A 220 kg bench machine stands on a welded frame with four corner uprights. We need one upright that serves all four corners, 800 a year.

Heights are from its foot, which stands on a welded plate.
- Top at 794 mm.
- Horizontal members, 30 mm wide and high, are welded to it with their centres at 15, 189 and 779 mm.
- Panels are held by M4 screws on the front or rear face at 99, 424 and 724 mm, and on the face toward the machine's middle at 344 and 704 mm.
- At 54 and 144 mm a front panel's blind pegs bear on the front face. Their M4 screws can only come from behind.
- On an uneven bench two diagonal uprights may carry everything, 1,080 N each.
- Indoor use, wiped with disinfectant.

The members set a 30 mm width, so I take 30 x 30 x 2 mm square steel tube, sawn to 794 mm. It welds flush and is coated with the frame. Load hardly matters: at the drilled sections about 190 mm² remain, and 1,080 / 190 is under 6 MPa.

The panel screws decide the holes. A 2 mm wall holds fewer than three turns of M4, so 6.1 mm holes take rivet nuts instead. They go through opposite walls, which lets the same post stand front or rear, left or right.

The pegs' screws must pull on the front wall only, or they would squeeze the tube. Each has an 8 mm hole in the rear wall, which lets the head through, and a 4.5 mm hole in the front wall, on which it bears. All holes are drilled in one jig.

The model, in build123d:

```python
"""Post."""

import math
from build123d import *

UP = (0, 0, 1)
RIGHT = (1, 0, 0)
FRONT = (0, -1, 0)
BACK = (0, 1, 0)
ON = (Align.CENTER, Align.CENTER, Align.MIN)
CUT = Mode.SUBTRACT
CLEAR = {2.5: 2.9, 3: 3.4, 4: 4.5, 5: 5.5, 6: 6.6}
COUNTERBORE = {2.5: 5.2, 3: 6.2, 4: 8, 5: 9.5, 6: 11}
RIVET_NUT = {4: (6.1, 7), 5: (7.1, 8.5)}  # hole, and length when set


def facing(point, up, across=None):
    """A place at a point, with its z along up and its x along across."""
    return Location(Plane(point, across or (UP if abs(up[0]) > 0.9 else RIGHT), up))


def about(half):
    return (-half, half)


CASTOR_H = 70
TUBE, TUBE_WALL, FOOT_PLATE_T = 30, 2, 6  # frame
BASE_Z = CASTOR_H + FOOT_PLATE_T
FRAME_TOP = 870
POST_HOLES_Z = (175, 500, 800)
LINER_HOLES_Z = (420, 780)
FASCIA_HOLES_Z = (130, 220)


def outline(points):
    """A face through points (x, y) or (x, y, corner radius)."""
    corners, turns = [Vector(*p[:2]) for p in points], []
    for k, (point, corner) in enumerate(zip(points, corners)):
        a, b = (corners[k - 1] - corner).normalized(), (corners[(k + 1) % len(corners)] - corner).normalized()
        r, half = (*point, 0)[2], math.radians(a.get_angle(b)) / 2
        turns.append((corner + a * (r / math.tan(half)), corner + (a + b).normalized() * (r / math.sin(half) - r), corner + b * (r / math.tan(half))) if r else (corner, None, corner))
    edges = []
    for (start, middle, end), following in zip(turns, turns[1:] + turns[:1]):
        edges += [Edge.make_three_point_arc(start, middle, end)] if middle else []
        edges += [Edge.make_line(end, following[0])] if (end - following[0]).length > 1e-6 else []
    return Face(Wire(edges))


def rectangle(xs, ys, r=0):
    return [(xs[0], ys[0], r), (xs[1], ys[0], r), (xs[1], ys[1], r), (xs[0], ys[1], r)]


def centred(w, h, r=0, x=0, y=0):
    return rectangle((x - w / 2, x + w / 2), (y - h / 2, y + h / 2), r)


def prism(outlines, span, axis="Z", mode=Mode.ADD):
    """Extrudes one outline, or a list of them, over a span of an axis. Outlines lie in xy, yz or xz."""
    plane, way = {"Z": (Plane.XY.offset(span[0]), UP), "X": (Plane.YZ.offset(span[0]), RIGHT), "Y": (Plane.XZ.offset(-span[0]), BACK)}[axis]
    faces = [outlines] if isinstance(outlines, Face) else [outline(points) for points in (outlines if isinstance(outlines[0], list) else [outlines])]
    faces = [plane.from_local_coords(face) for face in faces]
    extrude(faces, span[1] - span[0], way, mode=mode)


def rounds(d, span, places=((0, 0),), mode=Mode.ADD):
    """Cylinders over a span of z, at points or places."""
    with Locations(*[(p if isinstance(p, Location) else Pos(*p[:2])) * Pos(0, 0, span[0]) for p in places]):
        Cylinder(d / 2, span[1] - span[0], align=ON, mode=mode)


def bores(d, span, places=((0, 0),)):
    rounds(d, span, places, CUT)


def tube(w, h, wall, span, axis, r=3):
    prism(centred(w, h, r), span, axis)
    prism(centred(w - 2 * wall, h - 2 * wall, r - wall), span, axis, CUT)


with BuildPart() as post:
    tube(TUBE, TUBE, TUBE_WALL, (0, FRAME_TOP - BASE_Z), "Z")
    bores(RIVET_NUT[4][0], about(TUBE), [facing((0, 0, z - BASE_Z), BACK) for z in POST_HOLES_Z] + [facing((0, 0, z - BASE_Z), RIGHT) for z in LINER_HOLES_Z])
    for d, way in ((CLEAR[4], FRONT), (COUNTERBORE[4], BACK)):  # the heads pass the rear wall and bear on the front one
        bores(d, (0, TUBE), [facing((0, 0, z - BASE_Z), way) for z in FASCIA_HOLES_Z])

result = post.part
```
